- Pushes small O-rings off gripper fingers and onto a 4 mm shaft. Four fingers carry a ring 3 x 1; one alone carries a ring 1.5 x 1, which comes off beside the axis. The jaws are open for both.
- Datum: the gripper's axis (x right, z up) and the front face of the slide's plate, on which this piece is fixed. The slide advances 10 mm.
- Fixing: M3 threads at x 28, z 2 and z 12, each with a 5 mm centring sleeve standing 1.1 mm proud. The plate's face spans x 20.5 to 39, z -6 to 28.
- Up to four prongs, 2 mm across, on the diagonals. Their axes move from 0.8 to 3.0 mm from the gripper's. With the slide back, the rings sit 7.1 to 8.8 mm in front of the datum and the prongs end at 10.5.
- The shaft, on the gripper's axis, enters between the prongs.
- Up to 30 N on the ring.
- 50 a year.

The piece is a flat plate, 12 mm wide, that reaches from the slide across the gripper's axis and widens to 22 mm at its root to take both sleeves. At 4.8 mm thick it stays behind the waiting ring, and at full stroke its face stands 4.3 mm past the prongs' tips.

The opening has a lobe along each diagonal, 2.4 mm wide at its neck, 0.2 mm clear of a prong at each side. It ends 4.2 mm from the axis, again 0.2 mm behind an open prong. The teeth between the lobes push the ring and end on a 4.3 mm hole, which passes over the shaft. At least 1.7 mm of plate is left outside the lobes.

30 N on the far end, 25 mm from the root, gives 756 / 46 = 16 MPa. Stainless 303 needs no coating that could wear off on the rings. The plate is milled from both sides, with countersinks in front so that the screw lies flush.

The model, in CadQuery:

```python
"""Stripper arm.

Origin: the gripper's axis, on the rear face, which lies on the slide's plate. x is right, y is up (the brief's z) and z is forward.
"""

import cadquery as cq

CLEAR = {2: 2.4, 2.5: 2.9, 3: 3.4}  # ISO 273 medium
EDGE = 0.3  # radius of the root's corners
MOUTH = 0.2  # chamfer round the plate's outline and on the sleeve seats
SLEEVE_D = 5
SLEEVE_SEAT = 1.3
LEG_OUT = 19.5
GRIPPER_TURN = 45
JAW_ANGLES = (0, 90, 180, 270)
SLIDE_AT = (LEG_OUT, -30.5, -6)
ARM_HOLES = [(8.5, 8), (8.5, 18)]
ARM_T, ARM_HALF, ARM_ROOT_IN, ARM_ROOT_OUT, ARM_ROOT_TOP, ARM_FILLET = 4.8, 6, 20.2, 39, 16, 3
ARM_SCREWS = [(SLIDE_AT[0] + h, SLIDE_AT[2] + w) for h, w in ARM_HOLES]
SINK_D = 6.6
LOBE_NECK, LOBE_NECK_END, LOBE_W, LOBE_REACH, LOBE_R, LOBE_TOOTH_R = 2.4, 2.6, 3.2, 4.2, 0.8, 0.3  # 0.2 clear of a prong at its sides, and at its back when open
SHAFT_HOLE = 4.3  # between the opening's teeth, which pass over the 4 mm shaft that takes the ring


def recess(d, depth, mouth):
    """A flat-bottomed seat above z = 0, with a chamfered mouth."""
    return (
        cq.Workplane("XZ")
        .polyline([(0, 0), (d / 2 + mouth, 0), (d / 2, mouth), (d / 2, depth), (0, depth)])
        .close()
        .revolve(360, (0, 0), (0, 1))
    )


def lobe():
    """The opening for one prong: a slot along the jaw's path, with two ears at its end."""
    neck, ear = LOBE_NECK / 2, LOBE_W / 2
    side = [(LOBE_REACH, ear), (LOBE_NECK_END + ear - neck, ear), (LOBE_NECK_END, neck), (0, neck)]
    return (
        cq.Workplane("XY")
        .polyline([(x, -y) for x, y in side[::-1]] + side)
        .close()
        .extrude(ARM_T)
        .edges("|Z").filter(lambda e: e.Center().x > LOBE_NECK_END + 0.01).fillet(LOBE_R)
        .edges("|Z").filter(lambda e: abs(e.Center().x - LOBE_NECK_END) < 0.01).fillet(LOBE_TOOTH_R)
    )


arm = (
    cq.Workplane("XY")
    .moveTo(0, -ARM_HALF)
    .lineTo(ARM_ROOT_OUT, -ARM_HALF)
    .lineTo(ARM_ROOT_OUT, ARM_ROOT_TOP)
    .lineTo(ARM_ROOT_IN, ARM_ROOT_TOP)
    .lineTo(ARM_ROOT_IN, ARM_HALF)
    .lineTo(0, ARM_HALF)
    .threePointArc((-ARM_HALF, 0), (0, -ARM_HALF))
    .close()
    .extrude(ARM_T)
    .edges(cq.selectors.NearestToPointSelector((ARM_ROOT_IN, ARM_HALF, ARM_T / 2))).fillet(ARM_FILLET)
    .edges("|Z and (>X or >Y)").fillet(EDGE)
    .faces("|Z").edges().chamfer(MOUTH)
)

arm = (
    arm.faces(">Z").workplane(origin=(0, 0, 0))
    .hole(SHAFT_HOLE)
    .pushPoints(ARM_SCREWS)
    .cskHole(CLEAR[3], SINK_D, 90)
)

prong = lobe()
for a in JAW_ANGLES:
    arm = arm.cut(prong.rotate((0, 0, 0), (0, 0, 1), a + GRIPPER_TURN))

seat = recess(SLEEVE_D, SLEEVE_SEAT, MOUTH)
for x, y in ARM_SCREWS:
    arm = arm.cut(seat.translate((x, y, 0)))

result = arm
```
